Design the plate in the robot's nose that holds the caster's swivel housing and the electrics.

Datum: centreline and shoulder plane, x to the left, y forward. It rests on two side rails whose outer faces start 153.5 mm out and close in at 10.4 degrees, a front rail from y = 158.5 to 178.5, and two rails 25 to 45 mm out. Corner posts behind the shoulder begin 133.5 mm out. Between them the plate also covers the floor's upturned front edge, which is 2 mm thick and lies just behind the shoulder plane. Posts 20 mm square stand on the front rail, 104 mm out.

The housing, 42 mm in diameter, drops through at y = 132; its flange, 62 mm across, takes four M4 screws on a 54 mm circle, at 45 degrees. M4 screws or studs from above also hold:
- driver: x ±71, y 13 and 89
- shelf pillars: x ±88, y 10 and 102
- fuse: x -104, y 54 and 100
- contactor: x -99 and -53, y 135

A kerb pushes the caster back with 824 N, 110 mm below the flange. We need 300 a year.

The kerb's moment is 824 × 0.11 = 91 N m. Tipping about the flange's edge, it pulls the two far screws with about 0.9 kN each. They sit 6 mm inside the inner rails. Taking 20 mm of plate width per screw, 4 mm sheet sees about 100 MPa beside them. A 2 mm plate would see four times that and yield. But the plate is welded down to the inner rails, and a weld softens 5052-H32 from a yield of 160 MPa to about 65 MPa, so in that alloy the 4 mm plate would bend at a kerb too. The sheet is therefore 4 mm 5083-H111, which yields at 125 MPa and keeps that beside a weld. It is welded with 5356 wire, since 4043 makes a brittle joint with so much magnesium.

The blank is laser cut and stays flat. Its edges stop 6 mm inside the outer faces of the side and front rails, which leaves a land for the weld. The outline narrows between the corner posts and is cut back at the front corners to clear the front posts.

The housing's hole is 42.4 mm, so the barrel drops in freely. Sixteen 5.4 mm holes take M4 clinch nuts pressed in from below. The housing's four lie 5.8 mm from the edge of its hole, short of the 7 mm or so that such nuts ask for, so a snug plug fills that hole while they are pressed; without it the edge may bulge inward and catch the barrel. Screws from above then pull the nuts tighter into the plate, and no one needs a spanner underneath. The plate is powder coated after welding.

CAD program (build123d, mm):

```python
"""Caster plate, of 5083-H111 sheet. The origin lies on the centreline, 268 mm behind the shoulder plane; +x is left, +y points backward, and the underside is at z = 0."""

import math
from build123d import *

WHEELBASE = 400
SIDES = (-1, 1)
SKIN = 1.5
HALF = 155
NOSE_HALF = 122
SHOULDER = -268
NOSE = -448
CLINCH_HOLE = 5.4  # the housing's four nuts are pressed in with a snug plug in its hole
TUBE = 20
RAIL_X = HALF - SKIN - TUBE / 2
FRONT_RAIL_Y = NOSE + SKIN + TUBE / 2
NOSE_POST_X = 104
CHEEK_ANGLE = math.degrees(math.atan2(HALF - NOSE_HALF, SHOULDER - NOSE))
FLOOR_T, NOSE_FLOOR_T, FLOOR_LAND, POST_GAP = 2, 4, 6, 2
HOUSING_D = 42
HOUSING_BOLT_R = 27
HOUSING_BOLTS = 4
DRIVER_Y = -319
DRIVER_SCREWS = (71, 38)
FUSE = (-104, -345)
FUSE_SCREW = 23
CONTACTOR = (-76, -403)
CONTACTOR_SCREW = 23
SHELF_Y = -324
PILLARS = (88, 46)
Z = Vector(0, 0, 1)


def around(radius, count, start=0):
    return [(radius * math.cos(a := math.radians(start + 360 * k / count)), radius * math.sin(a)) for k in range(count)]


def corners(x, y):
    return [(i * x, j * y) for i in SIDES for j in SIDES]


def outline(points, plane=Plane.XZ):
    """A sketch through points. A third number rounds that corner, or chamfers it if it is negative."""
    with BuildSketch(plane) as sketch:
        with BuildLine():
            Polyline([p[:2] for p in points], close=True)
        make_face()
        for u, v, size in (p for p in points if len(p) > 2):
            corner = sketch.vertices().sort_by_distance((u, v, 0))[0]
            fillet(corner, size) if size > 0 else chamfer(corner, -size)
    return sketch.sketch


def pierce(places, d, depth=4):
    """Holes of one size, cut to the depth above and below each place."""
    with Locations(*places):
        Cylinder(d / 2, 2 * depth, mode=Mode.SUBTRACT)


DRIVER_HOLES = [(x, DRIVER_Y + y) for x, y in corners(*DRIVER_SCREWS)]
FUSE_HOLES = [(FUSE[0], FUSE[1] + s * FUSE_SCREW) for s in SIDES]
CONTACTOR_HOLES = [(CONTACTOR[0] + s * CONTACTOR_SCREW, CONTACTOR[1]) for s in SIDES]
PILLAR_HOLES = [(x, SHELF_Y + y) for x, y in corners(*PILLARS)]
SWIVEL_HOLES = [(x, y - WHEELBASE) for x, y in around(HOUSING_BOLT_R, HOUSING_BOLTS, 45)]
CROSS_L = 2 * RAIL_X - TUBE

edge = lambda y: HALF - SKIN - FLOOR_LAND - (SHOULDER - y) * math.tan(math.radians(CHEEK_ANGLE))
back, neck, notch_x, notch_y, front = SHOULDER + FLOOR_T, CROSS_L / 2 - POST_GAP, NOSE_POST_X - TUBE / 2 - 4, FRONT_RAIL_Y + TUBE / 2 + POST_GAP, NOSE + SKIN + FLOOR_LAND
half = [(neck, back), (neck, SHOULDER - POST_GAP, 2), (edge(SHOULDER - POST_GAP), SHOULDER - POST_GAP, 2), (edge(notch_y), notch_y, 2), (notch_x, notch_y, 2), (notch_x, front, 2)]
with BuildPart() as plate:
    extrude(outline(half + [(-p[0], *p[1:]) for p in half[::-1]], Plane.XY), NOSE_FLOOR_T, dir=Z)
    for holes, d in ((SWIVEL_HOLES + DRIVER_HOLES + FUSE_HOLES + CONTACTOR_HOLES + PILLAR_HOLES, CLINCH_HOLE), ([(0, -WHEELBASE)], HOUSING_D + 0.4)):
        pierce([Pos(*p) for p in holes], d)

result = plate.part
```
